On the inner face of a safe's door stands a rim, 326 mm wide, 352 mm high and 53 mm deep, that holds the bolts; this part is its hinge-side half, welded to the door plate and to the other half on the centre line. All heights here are above the door plate. Four fixed bolts with M12 shanks and 25 mm shoulders sit on the hinge edge at ±47.5 and ±142.5 mm from mid-height, 25 mm up. One sliding bolt of 25 mm passes out through the top and one through the bottom, 132.5 mm from the hinge edge's outer face and also 25 mm up. A sheet cover is held by an M5 screw at mid-height, 29 mm up. On the hinge edge the cover also has two spare 5.5 mm holes, at ±110 mm from mid-height and 29 mm up, which this part must match; nothing is fitted in them yet. A crowbar loads single bolts with 12 kN, away from the plate and, on the fixed bolts, about 10 mm outside the rim; permanent bending is acceptable if the bolt stays held. Yearly need: 1,000.

I fold this half as a U from 5 mm S235: a 352 mm wall with two 163 mm legs. It has no welded corners, and the open side lets the punch out. All holes but the cover screw's are laser-cut in the flat; that one is drilled and tapped after folding.

The fixed bolts get 13 mm holes, which leave play for weld shrinkage. The sliding bolts get 25.5 mm holes, one in each leg. The cover's screw gets an M5 thread, and two 5.5 mm holes lie at ±110 mm.

Above a sliding bolt 15 mm of wall remains. A fixed bolt is the worse case. If the frame catches it about 12 mm from the wall's middle, 12 kN bends a 95 mm length of wall with 12,000 x 12 / 396 = 364 MPa, beyond yield. The wall will take a set there, and only an attack test can show that the bolt stays held.

CAD program (CadQuery, mm):

```python
"""Case hinge side.

X runs from the middle of the door toward its opening edge, Y up from mid-height, Z away from the door plate.
The hinge edge's outer face lies at X = -167.
"""

import cadquery as cq

CLEARANCE = {4: 4.5, 5: 5.5, 6: 6.6, 8: 9, 12: 13}  # holes for metric screws
CASE_W, CASE_H, CASE_X = 326, 352, -4
CASE_D, CASE_T = 53, 5  # welded to the plate from inside, its butt seams ground flush
COVER_SCREW_Z = 29
SPARE_D = 5.5
SPARE_Y = 110
BOLT_D, BOLT_Z, DOG_PITCH, UPRIGHT_X, UPRIGHT_PITCH = 25, 25, 95, 28, 125
DOG_YS = [DOG_PITCH * (i - 1.5) for i in range(4)]
BOLT_X = UPRIGHT_X - UPRIGHT_PITCH / 2
DOG_THREAD = 12
BOLT_PLAY = 0.5

HINGE_X = CASE_X - CASE_W / 2

# folded channel, open towards +X
inside = (
    cq.Workplane("XY", origin=(HINGE_X + CASE_T, 0, 0))
    .box(CASE_W / 2 - CASE_T, CASE_H - 2 * CASE_T, CASE_D, centered=(False, True, False))
    .edges("|Z and <X")
    .fillet(CASE_T)
)
part = (
    cq.Workplane("XY", origin=(HINGE_X, 0, 0))
    .box(CASE_W / 2, CASE_H, CASE_D, centered=(False, True, False))
    .edges("|Z and <X")
    .fillet(2 * CASE_T)
    .cut(inside)
)

# dogs, spares and cover screw in the hinge wall
for places, d in (
    ([(y, BOLT_Z) for y in DOG_YS], CLEARANCE[DOG_THREAD]),
    ([(y, COVER_SCREW_Z) for y in (-SPARE_Y, SPARE_Y)], SPARE_D),
    ([(0, COVER_SCREW_Z)], 5),
):
    part = part.cut(
        cq.Workplane("YZ", origin=(HINGE_X, 0, 0))
        .pushPoints(places)
        .circle(d / 2)
        .extrude(2 * CASE_T)
    )

# bolts through the top and bottom walls
part = part.cut(
    cq.Workplane("XZ")
    .center(BOLT_X, BOLT_Z)
    .circle((BOLT_D + BOLT_PLAY) / 2)
    .extrude(CASE_H, both=True)
)

result = part
```
